Three food trays reach back from the column of a serving robot, each on a left and a right arm; this is the right one, 4,500 a year. It mounts on the outer side of an aluminium upright 40 mm deep, with 3 mm side walls. Distances are back from the upright's rear face and down from the tray's underside.

The tray is screwed down with M5 at 45 and 230 mm, 19 mm outward from the upright's side. Tray and dishes weigh 12.5 kg with their centre at 202 mm; at 2 g this arm carries 123 N there. The tray's far edge, at 395 mm, must be set within 1.5 mm of level without adjustment. A cover hides the upright, and from 4 mm behind it the arm may hang at most 30 mm down, because dishes stand below.

A cantilever needs depth at its root and little at its tip, and the dishes below want the same. So I cut a wedge from 3 mm S235 and bend one flange outward along its top. The flange is 30 mm wide and carries the tray. Toward the tip the web is too short to rest on a V-die, so the bend is wiped in a tool that clamps the flange.

Behind the upright the web is 25 mm deep and tapers to 9 mm. At the root the angle section has a modulus of about 477 mm³, so 123 N x 202 mm gives 52 MPa. It stays near 50 to about half the length and then falls, so the taper follows the load.

On the upright, hidden by the cover, the web drops to 67 mm. That makes room for two M6 bolts 38 mm apart, and for two holes of 4.1 mm, 50 mm apart, that go over 4 mm dowels. Their 0.1 mm of play lets the arm tilt by 0.12 degree, under 1 mm at the tray's far edge. These holes are drilled after bending. A powder coat finishes it, since guests see the arm. The dowel holes are plugged meanwhile: a coat of 0.07 mm would narrow them to 3.96 mm, too tight for the dowels.

The model, in CadQuery:

```python
"""Right tray bracket.

Its web lies on the upright's outer side at x = 0, its flange under the tray at z = 0; outward is -x.
y runs back, and the upright's rear face lies at y = -150.
"""

import math
import cadquery as cq

CLEAR = {2: 2.4, 3: 3.4, 4: 4.5, 5: 5.5, 6: 6.6, 8: 9}   # ISO 273 clearance holes

TRAY_SCREWS = [(134, -105), (134, 80)]
BRACKET_T, BRACKET_TIP, BRACKET_ROOT, BRACKET_END, BRACKET_FLANGE = 3, 9, 25, 98, 30
DOWEL_HOLE = 4.1
FRAME_X = 100
TUBE = (30, 40)
FRAME_Y = -190
UPRIGHT_Y = FRAME_Y + TUBE[1] / 2
BRACKET_BOLTS = (-18, -56)                      # below the tray
BRACKET_DOWELS = [(UPRIGHT_Y - 10, -11), (UPRIGHT_Y - 10, -61)]   # (y, z below the tray): they hold a bracket level within 0.12 degree

t, y0, y1, low = BRACKET_T, FRAME_Y, FRAME_Y + TUBE[1], BRACKET_BOLTS[1] - 11
face = FRAME_X + TUBE[0] / 2

web = (
    cq.Workplane("YZ")
    .polyline([(y0, -2 * t), (y0, low), (y1 - 6, low), (y1 + 2, -BRACKET_ROOT), (BRACKET_END - 3, -BRACKET_TIP), (BRACKET_END, -2 * t)])
    .close()
    .extrude(-t)
    .edges("|X")
    .filter(lambda e: e.Center().z < -BRACKET_TIP - 1)
    .fillet(4)
)

# A bend of inside radius t, running on into the flange
c = math.cos(math.radians(45))
outer_mid = -2 * t + 2 * t * c
inner_mid = -2 * t + t * c
lip = (
    cq.Workplane("XZ", origin=(0, BRACKET_END, 0))
    .moveTo(0, -2 * t)
    .threePointArc((outer_mid, outer_mid), (-2 * t, 0))
    .lineTo(-BRACKET_FLANGE, 0)
    .lineTo(-BRACKET_FLANGE, -t)
    .lineTo(-2 * t, -t)
    .threePointArc((inner_mid, inner_mid), (-t, -2 * t))
    .close()
    .extrude(BRACKET_END - y0)
    .faces("<X")
    .edges("|Z")
    .fillet(6)
)

bolts = cq.Workplane("YZ").pushPoints([(UPRIGHT_Y, z) for z in BRACKET_BOLTS]).circle(CLEAR[6] / 2).extrude(-t)
dowels = cq.Workplane("YZ").pushPoints(BRACKET_DOWELS).circle(DOWEL_HOLE / 2).extrude(-t)
screws = cq.Workplane("XY").pushPoints([(face - x, y) for x, y in TRAY_SCREWS]).circle(CLEAR[5] / 2).extrude(-t)

result = web.union(lip).cut(bolts).cut(dowels).cut(screws)
```
